Two of these plates, 56 mm apart, form the frame inside each track of a robot. From the front post's centre, in mm rearward and up, 20 mm supports pass at (0, 0), (250, 0), (-100, 62) and (481, 62); M10 arm pivots at (-163, -6), (47.8, -20.1) and (321.8, -20.1); M8 damper bolts at (-49.3, 39.4), (160.1, 37.4) and (434.1, 37.4); and a 42 mm idler hub slides from -262 to -228 at height 31, guided by a 12 mm bush 76 behind and 27 above it, with a 12 × 14 mm bar tab at height 31 from -134 to -122. Midway between the plates, an M10 jack screw through that bar is the idler's back stop; its head at -105 and its nut at -118 need room for a spanner from below. Each damper loads a plate with up to 1.2 kN, the track's lugs pass at height 84 over the upper supports, everything gets muddy, and 40 plates a year are needed.

Everything that must line up in the track sits in one flat outline, so I laser-cut it: all holes come from one setting, and one shape serves both plates on both sides.

Between the supports, the worst bending is at the middle damper bolt, 160 mm from one and 90 from the next. There 1.2 kN gives 69 N m on a section about 48 mm deep and 5 mm thick: roughly 36 MPa. S355 at 5 mm has ample reserve for knocks.

The front is a fork, open forward, with a 42.4 mm mouth for the 42 mm hub. The idler's hub can thus be slid in from the front. Its tips end 4 mm ahead of the hub's foremost axis. A 12.5 mm slot guides the bush, and a 6.5 mm hole takes a drift that pins the idler back while a track is fitted.

The top edge reaches 80 mm at the upper supports, 4 below the lugs, and dips 16 mm between them for the track's sag. Two long slots save weight.

The part in build123d (millimetres):

```python
"""Frame plate. Sketched in the robot's (x, z), x rearward and z up from the ground; the front post's centre is at (335, 206)"""

import math
from build123d import *

def sin(a): return math.sin(math.radians(a))


def cos(a): return math.cos(math.radians(a))


def tan(a): return math.tan(math.radians(a))


def polar(r, a, about=(0, 0)): return (about[0] + r * cos(a), about[1] + r * sin(a))


def bearing_of(a, b): return math.degrees(math.atan2(b[1] - a[1], b[0] - a[0]))


CLEAR = {3: 3.4, 4: 4.5, 5: 5.5, 6: 6.6, 8: 8.5, 10: 10.5, 12: 12.5}  # clearance holes
TRACK_T = 25
IDLER = (95, 237)
ROAD_R = 53
ROAD = [(x, ROAD_R + TRACK_T) for x in (241, 487, 761)]
UPPER = [(235, 268), (816, 268)]
HUB_D = 42
PLATE_T = 5
POSTS = [(335, 206), (585, 206)]
POST_SEAT = 20
FRONT_PIVOT, FRONT_EYE = (172, 200), (214, 143)
ARM_L = 150
ARM_EYE = 69
ARM_SLOPE = 46
PIVOTS = [FRONT_PIVOT] + [polar(ARM_L, 180 - ARM_SLOPE, w) for w in ROAD[1:]]
LOW_EYES = [FRONT_EYE] + [polar(ARM_EYE, -ARM_SLOPE, p) for p in PIVOTS[1:]]
DAMPER_L = 125
DAMPER_ANGLES = (55, 59, 59)
TOP_EYES = [polar(DAMPER_L, a, e) for a, e in zip(DAMPER_ANGLES, LOW_EYES)]
TENSION_TRAVEL = (-22, 2)  # forward it takes up 38 of track, more than all three arms free at full bump; back, it meets the jack screw
FORK_TIP = 4
FITTING_TRAVEL, FITTING_PIN, FITTING_PIN_D = 12, (26, 25), 6.5
CARRIER_TAIL = 33
GUIDE_AT = (76, 27)
GUIDE_D = 12
STEM_L = 55
TENSION_BAR_X = 201
TENSION_BAR_T = 12
TENSION_TAB = 14
STEM_X = IDLER[0] + CARRIER_TAIL
JACK_L = 45
JACK_WASHER_T = 4
JACK_NUT_X, JACK_HEAD_X = TENSION_BAR_X + TENSION_BAR_T + JACK_WASHER_T, STEM_X + STEM_L + TENSION_TRAVEL[1] + JACK_L


def level(z): return Plane.XY.offset(z)


def point(plane, u, v, w=0): return plane.origin + plane.x_dir * u + plane.y_dir * v + plane.z_dir * w


def seats(plane, spots, w=0): return [plane.location * Pos(u, v, w) for u, v in spots]


def box_corners(u0, u1, v0, v1, r=0): return [(u0, v0, r), (u1, v0, r), (u1, v1, r), (u0, v1, r)]


def lifted(plane, corners, w=0): return [(*point(plane, c[0], c[1], w), *c[2:]) for c in corners]


def outline(corners, closed=True):
    """A wire through corners (x, y, z) or (x, y, z, radius)."""
    spots, turns = [Vector(*tuple(c)[:3]) for c in corners], []
    for k, (corner, p) in enumerate(zip(map(tuple, corners), spots)):
        if len(corner) > 3 and corner[3]:
            a, b = (spots[k - 1] - p).normalized(), (spots[(k + 1) % len(spots)] - p).normalized()
            half, r = a.get_angle(b) / 2, corner[3]
            turns.append([p + a * (r / tan(half)), p + (a + b).normalized() * (r / sin(half) - r), p + b * (r / tan(half))])
        else:
            turns.append([p])
    edges = []
    for turn, onward in zip(turns, turns[1:] + turns[:closed]):
        if len(turn) == 3:
            edges.append(Edge.make_three_point_arc(*turn))
        if (onward[0] - turn[-1]).length > 1e-6:
            edges.append(Edge.make_line(turn[-1], onward[0]))
    return Wire(edges)


def sketch(plane, corners, w=0):
    return Face(outline(lifted(plane, corners, w)))


def pad(plane, corners, w0, w1, mode=Mode.ADD):
    """Extrudes an outline on a plane from w0 to w1 along its normal."""
    extrude(sketch(plane, corners, w0), w1 - w0, dir=plane.z_dir, mode=mode)


def pocket(plane, outlines, w0, w1):
    add([Solid.extrude(sketch(plane, corners, w0), plane.z_dir * (w1 - w0)) for corners in outlines], mode=Mode.SUBTRACT)


def bosses(places, d, z0, z1, mode=Mode.ADD):
    add([Solid.make_cylinder(d / 2, z1 - z0, Plane(p * Pos(0, 0, z0))) for p in places], mode=mode)


def holes(places, d, depth):
    bosses(places, d, -depth, 0, Mode.SUBTRACT)


def slot(a, b, width):
    """The outline of a round-ended slot between two centres."""
    way, r = bearing_of(a, b), width / 2
    return [(*polar(r * math.sqrt(2), way + turn, end), r) for end, turn in ((a, 135), (a, -135), (b, -45), (b, 45))]


(ix, iz), jaw, top = IDLER, HUB_D / 2 + 0.2, UPPER[0][1] + 18
(front, _), (rear, _), back = *UPPER, top - 16  # the back dips under the sag of the track's top run
tip, throat = ix + TENSION_TRAVEL[0] - FORK_TIP, ix + FITTING_TRAVEL + HUB_D / 2
edge = [(tip, iz + jaw + 1), (tip, iz + 25, 2), (tip + 16, iz + 35, 3), (215, top, 100), (front + 10, top, 18), (front + 45, back, 30), (rear - 45, back, 30), (rear - 10, top, 18),
        (rear + 18, top, 18), (rear + 18, 250, 18), (790, 222, 20)]
for (px, pz), (qx, qz) in zip(PIVOTS[:0:-1], POSTS[::-1]):
    edge += [(px + 52, 222, 20), (px + 10, pz - 19, 19), (px - 8, pz - 19, 19), (qx - 18, qz - 18, 20), (qx - 34, 222, 15)]
edge += [(JACK_HEAD_X + 15, 222, 3), (JACK_HEAD_X + 9, 233, 2), (JACK_NUT_X, 233, 2), (JACK_NUT_X, 222, 1)]  # lets a spanner swing on the jack screw and its nut
edge += [(FRONT_PIVOT[0] + 28, 222, 15), (FRONT_PIVOT[0] + 16, FRONT_PIVOT[1] - 21, 19), (tip + 16, iz - 35, 3), (tip, iz - 25, 2), (tip, iz - jaw - 1), (tip + 2, iz - jaw),
         (throat, iz - jaw, HUB_D / 2), (throat, iz + jaw, HUB_D / 2), (tip + 2, iz + jaw)]
face = level(PLATE_T)
with BuildPart() as part:
    pad(Plane.XY, edge, 0, PLATE_T)
    holes(seats(face, POSTS + UPPER), POST_SEAT + 0.3, PLATE_T)
    holes(seats(face, PIVOTS), CLEAR[10], PLATE_T)
    holes(seats(face, TOP_EYES), CLEAR[8], PLATE_T)
    holes(seats(face, [(ix + FITTING_TRAVEL + FITTING_PIN[0], iz + FITTING_PIN[1])]), FITTING_PIN_D, PLATE_T)
    pocket(Plane.XY, [slot(*((ix + GUIDE_AT[0] + x, iz + GUIDE_AT[1]) for x in (TENSION_TRAVEL[0] + 0.25, FITTING_TRAVEL)), GUIDE_D + 0.5),
                      box_corners(TENSION_BAR_X - 0.4, TENSION_BAR_X + TENSION_BAR_T, iz - TENSION_TAB / 2 - 0.2, iz + TENSION_TAB / 2 + 0.2),
                      *[slot((a, 246), (b, 246), 16) for a, b in ((335, 450), (545, 720))]], 0, PLATE_T)

result = part.part
```
